Waste water from a robot's mop collects in a drawer that slides out backwards. Design its tub; a curved rear panel closes it.

Datum: floor under the robot's centre; x forward, y left, z up, mm.

- Room: x -128 to -160, y ±56.5, z 25.4 to 65.
- Panel: inner face at radius 171.6 about the centre; joined for good at x -160.
- Two 6 mm pipe ends enter the front by 6 mm, at (y -30, z 55) for waste and (y 0, z 33) for fresh water that only passes through, at 0.3 bar. Each has a rubber bush, 9 outside, 5 long.
- Drain: a dock pin at (-141, 8.3) lifts a sprung plunger by 2. Its stem is fluted and 4.75 across in the floor and 3 at the top; its spring pushes up at z 38 with up to 2 N.
- Needs a washing opening, which a silicone plug shuts, and an air vent, under a membrane that passes air only.
- Holds 100 ml with the panel.
- 200,000 a year.

The tub is moulded in PC-ABS, which welds to the panel, and it opens toward the rear so that one core forms the inside. Walls are 1.8 mm, and the inside corners are rounded so that dirt rinses out.

Up to the vent at z 58 the room is about 108 x 30 x 39 mm, or 125 ml, less some 8 ml for fittings. Off its pipes, though, the drawer's waste port is open from z 52.9 up. What it carries, held level, is therefore 108 x 25.5 x 39 mm, or 107 ml, less some 6 ml for fittings: 101 ml, barely over the 100 ml asked.

Fresh water crosses the tank in its own tube, 8.6 mm outside with a 4.2 mm bore, so the two waters never meet. Both ports have bosses for the bushes, which are glued in, as their seats are 0.12 mm wider than they are and the pipes would pull them out; the drawer simply slides onto the pipes.

The drain is a 5 mm hole in the floor. Above it a fork takes the spring's push. Its slot is open to the rear, so the plunger can be slipped in before the panel goes on. A hatch of 20 x 34 mm in the roof lets the owner wash the tank, and a 2 mm vent hole sits high in the front wall.

The model, in build123d:

```python
"""Dirty tank."""

import math
from build123d import *

DRAFT = 0.55
COVE = 0.9  # in the inside corner round the front wall: half the wall
DRAIN_X = -138
VALVE = (DRAIN_X - 3, 8.3)
VALVE_BORE = 5
VALVE_LEDGE = 38
DIRTY_TANK, DIRTY_Z, FILL_Z, INLET = (-128, -160, 56), (25.5, 62.5), 33, (-30, 55)
PORTS = [INLET, (0, FILL_Z)]
BUSH = (9, 5.4, 5)
HATCH = (20, 34, 8, (-145, -30))  # the dirty tank is washed out through it
DIRTY_VENT = (30, 58)
NOSE = Plane.YZ


def polar(r, angle, centre=(0, 0)):
    return centre[0] + r * math.cos(math.radians(angle)), centre[1] + r * math.sin(math.radians(angle))


def heading(a, b):
    return math.degrees(math.atan2(b[1] - a[1], b[0] - a[0]))


def disc(d, *centres):
    return [Face(Wire.make_circle(d / 2, Plane((*c[:2], 0)))) for c in centres or [(0, 0)]]


def outline(corners, r=0):
    area = sum(a[0] * b[1] - a[1] * b[0] for a, b in zip(corners, [*corners[1:], corners[0]]))
    face = Face(Wire.make_polygon(corners if area > 0 else corners[::-1]))
    return [face.fillet_2d(r, face.vertices()) if r else face]


def rect(x0, x1, y0, y1, r=0, grow=0):
    (x0, x1), (y0, y1) = sorted((x0, x1)), sorted((y0, y1))
    return outline([(x0 - grow, y0 - grow), (x1 + grow, y0 - grow), (x1 + grow, y1 + grow), (x0 - grow, y1 + grow)], r)


def centred(w, h, r=0, at=(0, 0), angle=0):
    return placed(rect(-w / 2, w / 2, -h / 2, h / 2, r), at, angle)


def placed(sketch, at=(0, 0), angle=0):
    return [Location((*at[:2], 0), (0, 0, angle)) * f for f in sketch]


def belt(*circles, grow=0):
    """The outline of a belt round circles (x, y, r), given anticlockwise."""
    circles = [(x, y, r + grow) for x, y, r in circles]
    pairs = list(zip(circles, [*circles[1:], circles[0]]))
    normals = [heading(a, b) - math.degrees(math.acos((a[2] - b[2]) / math.dist(a[:2], b[:2]))) for a, b in pairs]
    edges = []
    for (a, b), before, n in zip(pairs, [normals[-1], *normals], normals):
        edges.append(Edge.make_three_point_arc(*(polar(a[2], before + (n - before) % 360 * t, a) for t in (0, 0.5, 1))))
        edges.append(Edge.make_line(polar(a[2], n, a), polar(b[2], n, b)))
    return [Face(Wire(edges))]


def extruded(sketch, z0, z1, draft=0.0, plane=Plane.XY):
    """Solids with the sketch's outline at z0, which narrow toward z1 by the draft."""
    solids = []
    for face in sketch:
        solid = Solid.extrude(Pos(0, 0, z0) * face, (0, 0, z1 - z0))
        if draft:
            walls = [f for f in solid.faces() if abs(f.normal_at().Z) < 0.5]
            solid = solid.draft(walls, Plane((0, 0, z0), z_dir=(0, 0, math.copysign(1, z1 - z0))), draft)
        solids.append(plane.location * solid)
    return solids


def boss(sketch, z0, z1, plane=Plane.XY, draft=DRAFT):
    add(extruded(sketch, z0, z1, draft, plane))


def pocket(sketch, z0, z1, plane=Plane.XY, draft=DRAFT):
    add(extruded(sketch, z0, z1, draft, plane), mode=Mode.SUBTRACT)


def basin(sketch, mouth, floor, r=COVE, plane=Plane.XY, draft=DRAFT):
    """A pocket whose floor is rounded into its walls."""
    for room in extruded(sketch, mouth, floor, draft):
        add(plane.location * room.fillet(r, room.edges().group_by(Axis.Z)[-(floor > mouth)]), mode=Mode.SUBTRACT)


def hole(sketch, z0, z1, plane=Plane.XY):
    pocket(sketch, z0, z1, plane, 0)


front, rim, half = DIRTY_TANK
with BuildPart() as tank:
    boss(rect(-half, half, *DIRTY_Z, 4), rim, front, NOSE)
    basin(rect(-half, half, *DIRTY_Z, 2.2, -1.8), rim, front - 1.8, plane=NOSE)
    boss(disc(8.6, (0, FILL_Z)), front - 1, rim, NOSE)  # the dock's fresh water passes through this tube
    boss(disc(BUSH[0] + 3.6, *PORTS), front - 1, front - 7.8, NOSE)
    pocket(disc(BUSH[0] + 0.12, *PORTS), front, front - BUSH[2], NOSE)  # seats of the bushes, which slide onto the two pipe ends
    pocket(disc(6.6, *PORTS), front, front - 6.4, NOSE)
    hole(disc(4.2, INLET), front, front - 9, NOSE)
    pocket(disc(4.2, (0, FILL_Z)), rim, front, NOSE)
    boss(centred(7, 2, at=(VALVE[1], VALVE_LEDGE + 0.9)), front - 1, VALVE[0] - 4, NOSE)  # the plunger's spring bears on this fork
    hole(belt((VALVE[0] - 5, VALVE[1], 1.75), (*VALVE, 1.65)), VALVE_LEDGE - 1, VALVE_LEDGE + 3)
    hole(disc(VALVE_BORE, VALVE), 20, DIRTY_Z[0] + 2.4)
    hole(centred(*HATCH), DIRTY_Z[1] - 2.4, DIRTY_Z[1])
    hole(disc(2, DIRTY_VENT), front - 3, front, NOSE)  # a membrane over it passes air only

result = tank.part
```
